- The curved outer wall of a hinged hood that catches spray from a saw blade; the user watches the cut through it. Datum: the blade's axis; x right, y up.
- Two acrylic side plates, 45.05 mm apart inside, carry it. Their rim has a radius of 78 mm about x 42, y −9.
- Hinge pin at x 18.1, y 67.6, in a block 11 mm wide. The hood swings 183 degrees over the top, to lie against a drum of 65 mm radius about the datum.
- Blade: 50.8 mm radius when new. It may wear by 5.8 mm, and the head, which carries the hood, sinks with it. Samples 10 mm thick pass under the shut hood, level with the blade's lowest point.
- Load: spray, and a hand at the lip.
- 50 a year.

Two places decide where this wall may end. At the lip, the top of a 10 mm sample is at y −40.8 with a new blade. As the blade wears, the head sinks, and at the full 5.8 mm the sample's top is at y −35.0. I end the strip at −17 degrees on its arc, where its lowest corner is at y −31.8. That is 3.2 mm above the sample at full wear and 9.0 mm above it with a new blade. A strip that ends at −22 degrees shuts closer, 2.6 mm above the sample with a new blade, but after 2.6 mm of wear its lip touches the sample, and at full wear it stands 3.2 mm too low and strikes it. The side plates would strike it just the same, so I ask their designer to end them level with this lip, at y −31.8, which is 6.4 mm higher than for a strip that ends at −22 degrees. Until they end there, the saw's instructions must allow 10 mm samples only with a blade worn by less than 1 mm, and beyond that samples of 5 mm at most, which pass 1.8 mm below the plates at full wear.

At the hinge, the strip must not meet the block. Ending at 96 degrees leaves about 10 mm to the block's round top. With the hood fully open, the strip's outer face comes within 0.2 mm of the drum, which is where it rests.

Clear acrylic gives the view and can be cemented to the side plates. I use 3 mm sheet, stiff enough for a hand at the lip and thick enough to give the cement a good edge. The blank is a plain rectangle, laser cut 47 mm wide and 156 mm long and then bent hot to the 78 mm outer radius. It is cut oversize because cast acrylic shrinks by up to 2% when first heated, 0.9 mm across this strip. Once cold, it is trimmed to 45.05 mm wide and about 151 mm long, measured round the middle of the sheet.

CAD program (build123d, mm):

```python
"""Hood strip. Its origin is the centre of the rim's arc, at x 42, y -9 from the blade's axis; z runs from the rear side plate to the front one."""

import math
from build123d import *

WASHER_T = 0.8
GUARD_DEEP = 37
GUARD_SHEET = 3
GUARD_L = GUARD_DEEP + 2 * GUARD_SHEET
HOOD_R = 78
HOOD_TO = 96
HOOD_FROM = -17  # the lip clears a 10 mm sample by 3.2 when the blade is fully worn
FRICTION_SET = 1.25
HOOD_W = WASHER_T + GUARD_L + FRICTION_SET
PZ = (0, 0, 1)


def polar(radius, angle, centre=(0, 0)):
    return centre[0] + radius * math.cos(math.radians(angle)), centre[1] + radius * math.sin(math.radians(angle))


def band(radius, wall, start, end, centre=(0, 0)):
    """The section of a strip that is bent round."""
    middle = (start + end) / 2
    with BuildSketch(mode=Mode.PRIVATE) as section:
        with BuildLine():
            outer = ThreePointArc(*[polar(radius, a, centre) for a in (start, middle, end)])
            inner = ThreePointArc(*[polar(radius - wall, a, centre) for a in (end, middle, start)])
            Line(outer @ 1, inner @ 0)
            Line(inner @ 1, outer @ 0)
        make_face()
    return section.sketch


with BuildPart() as strip:
    extrude(band(HOOD_R, GUARD_SHEET, HOOD_FROM, HOOD_TO), HOOD_W, dir=PZ)

result = strip.part
```
